- Job: takes the two screws that hold one end of a crawler's steel collision loop in an aluminium lug.
- Lug: its inner cheek is flat, 14 mm wide and 48 high. Two 4.5 mm holes lie on the cheek's centre line, 20 mm apart, one above the other.
- Screws: M4 x 12, stainless A2, with thread lock. They pass 4 mm of loop and 5 mm of lug, and may not stand out beyond this part.
- Load: driving against an obstacle, the crawler pushes with up to 280 N, all on one lug if it hits off centre.
- The loop comes off for repair, so the threads are used often.
- Sewage, grit, -20 to +50 °C.
- 400 needed a year.

Two M4 threads that are used again and again are better in steel than in the lug's aluminium, and a separate plate can be replaced if one strips. Screws and plate are both stainless, though, and such threads can gall when they run dry. Each time the loop goes back on, clean them and wet them with fresh medium-strength thread lock, which also lubricates while the screws are turned in.

The screws have 12 − 4 − 5 = 3 mm left after loop and lug, so the plate is 3 mm thick and their ends finish flush. That gives 3 / 0.7 = 4.3 turns of thread. Both threads are in one plate, so neither screw can spin a loose nut.

It is 9 mm wide, which leaves 2.5 mm beside each thread and keeps it well inside the 14 mm cheek. It is 29 mm long with fully rounded ends that follow the threads at 4.5 mm radius.

I cut the outline by laser from stainless 304, then drill and tap the threads in a jig, which sizes their holes more closely than the laser. Tumbling breaks the edges, and the plate is blackened.

The part in CadQuery (millimetres):

```python
"""Lug plate. Lies on a lug's inner cheek and takes the loop's two screws."""

import cadquery as cq

SIDES = (-1, 1)
LUG_PLATE = (9, 29, 3)
LUG_PITCH = 20

LUG_PLATE_HOLES = [(0, s * LUG_PITCH / 2) for s in SIDES]

plate = (
    cq.Workplane("XY")
    .slot2D(LUG_PLATE[1], LUG_PLATE[0], 90)
    .extrude(LUG_PLATE[2])
    .faces(">Z")
    .workplane(origin=(0, 0, 0))
    .pushPoints(LUG_PLATE_HOLES)
    .hole(4)
)

result = plate
```
